This piece hangs a gearmotor with an overhung wheel under the deck of a small classroom robot.

Take the gearmotor's front face as x = 0, with x outward, and the deck's underside as z = 0. The motor's axis lies at z = -31. Its face is 25 mm across, with two M3 threads 8.5 mm either side of the axis, level with it. A 7 mm boss stands out 4.6 mm, and a circlip beyond it has lugs reaching 4.3 mm from the axis; both must pass through from behind. The deck offers M4 holes at x = -31 and x = -6.5, each 15 mm either side of centre.

Some users fit a larger motor instead: six M3 holes on a 31 mm circle centred at z = -24, two of them level with that centre, and the shaft 7 mm below it. The hub turns from x = 5.3 outward, and 2.4 mm screw heads must fit before it. Stay above z = -48. The floor pushes up with 16 N at x = 30.5. Indoor use; 9,000 a year.

The motor's face stands at right angles to the deck, so one bend in a steel strip joins them. DC01 bends readily to the 1.5 mm inside radius. The flat is laser-cut, bent and powder coated, and the holes close to the bend are drilled.

At 2 mm thick, the sheet and screw heads end at x = 4.4, which leaves 0.9 mm to the hub. The angle is 40 mm wide with a 42 mm foot. The face ends in a half round 45 mm down, inside the 48 mm limit.

The weakest level is the motor's axis, where the centre hole and its slot leave 17.8 mm: 16 N × 29.5 mm / (17.8 × 2² / 6) = 40 MPa, which is low for this steel.

The centre hole is 12.5 mm. The circlip's lugs would pass through 9 mm, but the usual 37 mm gearmotor with the larger pattern has a 12 mm boss round its shaft. Separate M3 holes for the smaller motor would stand only 0.55 mm from the centre hole, too little to cut cleanly in 2 mm sheet, so a level slot 3.4 mm wide takes both screws and runs into the centre hole. Its ends and sides give the screws the same play as round holes, and their heads bear above, below and outside it. M3 holes are 3.4 mm and foot holes 4.5 mm, which leaves room for paint and for aiming the axle. The six extra holes match the larger motor's threads; with that motor the slot stays empty.

The part in OpenSCAD (millimetres):

```openscad
// Bracket. The origin lies on the outer corner of the bend, so x = 0 here is x = 2 in the brief; the foot runs toward -x and the face hangs down.

$fn = 96;

WHEEL_D = 58;
AXLE_Z = WHEEL_D / 2;
DECK_Z = 62;  // top face
DECK_T = 2;
BOLT_RS = [62, 86.5];
BOLT_SPAN = 30;
BRACKET_T = 2;
BRACKET_W = 40;
BRACKET_H = 45;
BRACKET_BEND = 1.5;
BRACKET_FOOT = 42;
BRACKET_CORNER = 3;
BRACKET_R = 95;  // deck centre to the outer face
BRACKET_Z = DECK_Z - DECK_T;
SHAFT_DROP = BRACKET_Z - AXLE_Z;
// room for a 37 mm gearmotor's 12 mm boss, for the cut and the coat, and to aim the axle
BOSS_HOLE = 12.5;
M3_HOLE = 3.4;
FOOT_HOLE = 4.5;
MOUNT_SPAN = 17;  // face of a 25 mm gearmotor: two M3 beside a 7 mm boss
// face of a 37 mm gearmotor: six M3 round a point 7 above the shaft
SPARE_PCD = 31;
SPARE_RISE = 7;

t = BRACKET_T;
outer = BRACKET_T + BRACKET_BEND;
eps = 0.01;

function polar(r, angle) = [r * cos(angle), r * sin(angle)];

// Quarter arc about the centre of the bend
function bend_arc(r, from, to) =
    let (n = $fn / 4)
    [for (i = [0:n]) [-outer, -outer] + polar(r, from + (to - from) * i / n)];

module angle_profile() {
    polygon(concat(
        [[-BRACKET_FOOT, 0]],
        bend_arc(outer, 90, 0),
        [[0, -BRACKET_H], [-t, -BRACKET_H]],
        bend_arc(BRACKET_BEND, 0, 90),
        [[-BRACKET_FOOT, -t]]
    ));
}

// The round holes in the bracket's motor face
module face_holes() {
    translate([0, -SHAFT_DROP])
        circle(d = BOSS_HOLE);
    translate([0, SPARE_RISE - SHAFT_DROP])
        for (a = [0:60:300])
            translate(polar(SPARE_PCD / 2, a))
                circle(d = M3_HOLE);
}

// Takes the 25 mm gearmotor's two screws; round holes would leave 0.55 mm to the boss's hole
module mount_slot() {
    translate([0, -SHAFT_DROP])
        hull()
            for (side = [-1, 1])
                translate([side * MOUNT_SPAN / 2, 0])
                    circle(d = M3_HOLE);
}

// Waste below the round end of the face
module face_end() {
    difference() {
        translate([-BRACKET_W / 2 - eps, -BRACKET_H - eps])
            square([BRACKET_W + 2 * eps, BRACKET_W / 2 + eps]);
        translate([0, BRACKET_W / 2 - BRACKET_H])
            circle(r = BRACKET_W / 2);
    }
}

// Waste outside the round corners of the foot
module foot_corners() {
    for (m = [0, 1])
        mirror([0, m])
            translate([BRACKET_CORNER - BRACKET_FOOT, BRACKET_W / 2 - BRACKET_CORNER])
                difference() {
                    translate([-BRACKET_CORNER - eps, 0])
                        square(BRACKET_CORNER + eps);
                    circle(r = BRACKET_CORNER);
                }
}

module foot_holes() {
    for (r = BOLT_RS, side = [-1, 1])
        translate([r - BRACKET_R, side * BOLT_SPAN / 2])
            circle(d = FOOT_HOLE);
}

module bracket() {
    difference() {
        rotate([90, 0, 0])
            linear_extrude(height = BRACKET_W, center = true)
                angle_profile();

        translate([-t - eps, 0, 0])
            rotate([90, 0, 90])
                linear_extrude(height = t + 2 * eps) {
                    face_end();
                    face_holes();
                    mount_slot();
                }

        translate([0, 0, -t - eps])
            linear_extrude(height = t + 2 * eps) {
                foot_corners();
                foot_holes();
            }
    }
}

bracket();
```
